A small drone shows its state by a blue light in its roof. Please design the window that passes the light; a lamp on the circuit board 12.8 mm below the datum shines up at it.

The datum is the middle of the roof's opening, at the level of two downward shoulders inside. The opening is a slot with round ends, 23.6 mm long fore and aft and 5.2 mm wide. The roof's outer face is about 3.2 mm above the datum there, 4.1 mm at the front end and 1.8 mm at the rear. The shoulders, 2.4 mm across, are 4.3 mm to each side of the middle, and a peg 1.4 mm in diameter and 1.6 mm long hangs from each. The roof is ABS.

The window is fitted from inside before the body is closed. Fingers will press and pull at it. Yearly need: 300,000.

Light has to get through and fingers must not pull the piece out. I mould it in blue-tinted polycarbonate, which is clear, tough and can be solvent-bonded to ABS.

The visible part is 23.4 x 5 mm, so it has 0.1 mm of room in the slot along its sides and at its two tips, and 0.06 mm on the curves between them. Its top follows the roof and stands 0.15 mm proud, so that a small height error doesn't leave a sunken edge.

A solid block would be over 4 mm thick, would sink as it cools and would dim the light. I hollow it from below and leave side walls of 1.2 mm and a top of about 1.25 mm. The outer sides taper inward by 1° toward the top, so that they leave the mould freely; within the roof's thickness this moves the gap by up to 0.03 mm either way.

Two ears, 1 mm thick and 12.4 mm across in all, reach under the roof. Their 1.5 mm holes fit the pegs and their upper faces are bonded to the shoulders. The ears are wider than the slot, so the strip can't be drawn out through it. The gate's mark is hidden on one of them.

Against a push the bond on the shoulders alone would be too weak. It lies on two rings of 2.4 mm outside and 1.8 mm inside, and 10 N on one end, 10 mm from the middle, puts 100 N mm / (2 x 0.93 mm³) = 54 MPa on them, where ABS itself bears about 40. So, before the body is closed, a bead of gap-filling solvent cement, 0.5 mm thick, also joins the strip to the slot's edge from inside, along both straight sides: 7 mm before and 7 mm behind the ears, which cover the rest. The same 10 N then puts 5 N + 100 N mm / 11 mm = 14 N on the 14 mm of bead toward that end, or 2 MPa.

The model, in FreeCAD:

```python
"""Light strip. The brief's datum lies at (0, 7, 43.6) here; the front is toward -y, and z points up."""

import math
import FreeCAD as App
import Part
from FreeCAD import Vector

SIDES = (1, -1)
WALL = 1
DRAFT = 1
ROOF = [(-78, 44.7, 14.5, 44.3, 0.03), (-61, 46.7, 15, 46.1, 0.15), (-43, 47.9, 15, 47.1, 0.24), (-24, 48.3, 15, 47.4, 0.28),
        (-5, 47.7, 14.6, 46.7, 0.42), (14, 46.1, 14, 45, 0.52), (32, 43.4, 13.2, 42.3, 0.5), (50, 39, 12, 38, 0.45)]
CREASE_BLEND = 1.2
STRIP_Y, STRIP_L, STRIP_W = 7, 23.4, 5
STRIP_PEGS = [(side * 4.3, STRIP_Y) for side in SIDES]
STRIP_SEAT = 43.6


def tan(degrees):
    return math.tan(math.radians(degrees))


def rim_edges(x0, x1, y0, y1, r, z, inset=0):
    """Arcs and straights of a rounded oblong, anticlockwise, moved inward by inset."""
    r -= inset
    left, right = x0 + inset + r, x1 - inset - r
    front, back = y0 + inset + r, y1 - inset - r
    turns = []
    for x, y, start in [(right, front, -90), (right, back, 0), (left, back, 90), (left, front, 180)]:
        angles = [math.radians(start + step) for step in (0, 45, 90)]
        turns.append([Vector(x + r * math.cos(a), y + r * math.sin(a), z) for a in angles])
    edges = []
    for turn, after in zip(turns, turns[1:] + turns[:1]):
        edges.append(Part.Arc(*turn).toShape())
        edges.append(Part.LineSegment(turn[-1], after[0]).toShape())
    return edges


def drafted(x0, x1, y0, y1, r, z0, z1, inset=0, draft=DRAFT):
    """Has its outline at z0 and narrows toward z1."""
    lower = rim_edges(x0, x1, y0, y1, r, z0, inset)
    upper = rim_edges(x0, x1, y0, y1, r, z1, inset + abs(z1 - z0) * tan(draft))
    faces = [Part.Face(Part.Wire(lower)), Part.Face(Part.Wire(upper))]
    for a, b in zip(lower, upper):
        if isinstance(a.Curve, Part.Line):
            a0, a1 = [v.Point for v in a.Vertexes]
            b0, b1 = [v.Point for v in b.Vertexes]
            faces.append(Part.Face(Part.makePolygon([a0, a1, b1, b0, a0])))
        else:
            faces.append(Part.makeRuledSurface(a, b))
    return Part.Solid(Part.Shell(faces))


def bore(at, d, z0, z1, lead):
    """Opens upward at z0, with a lead-in chamfer, and ends at z1."""
    hole = Part.makeCylinder(d / 2, z0 - z1, Vector(*at, z1))
    mouth = Part.makeCone(d / 2, d / 2 + lead, lead, Vector(*at, z0 - lead))
    return hole.fuse(mouth)


def roof_row(row):
    """A crowned middle band, a soft crease and a flat facet to each side."""
    y, middle, crease, high, fall = row
    half = [(32, high - (32 - crease) * fall), (crease + CREASE_BLEND, high - CREASE_BLEND * fall), (crease, high),
            (crease - CREASE_BLEND, high + (middle - high) * 2 * CREASE_BLEND / crease), (crease / 3, middle)]
    run = [Vector(x, y, z) for x, z in half]
    run += [Vector(-x, y, z) for x, z in reversed(half)]
    top = Part.BSplineCurve()
    top.buildFromPolesMultsKnots(run, [3, 1, 1, 1, 1, 1, 1, 1, 3], [float(k) for k in range(9)], False, 2)
    top.increaseDegree(3)
    path = [run[-1], Vector(-32, y, 0), Vector(32, y, 0), run[0]]
    return Part.Wire([top.toShape(), *(Part.LineSegment(a, b).toShape() for a, b in zip(path, path[1:]))])


def under_roof(drop=0):
    roof = Part.makeLoft([roof_row(row) for row in ROOF], True, False, False, 8)
    return roof.translated(Vector(0, 0, -drop))


def strip_room():
    room = drafted(-1.4, 1.4, STRIP_Y - STRIP_L / 2 + 1.1, STRIP_Y + STRIP_L / 2 - 1.1, 1.3, STRIP_SEAT - 1.5, 49)
    return room.common(under_roof(WALL * 1.1))


strip = drafted(-STRIP_W / 2, STRIP_W / 2, STRIP_Y - STRIP_L / 2, STRIP_Y + STRIP_L / 2, STRIP_W / 2 - 0.1, STRIP_SEAT - 1, 49, -0.06)
strip = strip.common(under_roof(-0.15))
strip = strip.fuse(drafted(-6.2, 6.2, STRIP_Y - 2, STRIP_Y + 2, 1.9, STRIP_SEAT - 1, STRIP_SEAT)).removeSplitter()
# hollow underneath, located on two pegs and solvent-bonded to their shoulders; a bead of cement joins its long sides to the slot
strip = strip.cut(strip_room())
for peg in STRIP_PEGS:
    strip = strip.cut(bore(peg, 1.5, STRIP_SEAT, STRIP_SEAT - 1, 0.15))

result = strip.removeSplitter()
Part.show(result)
```
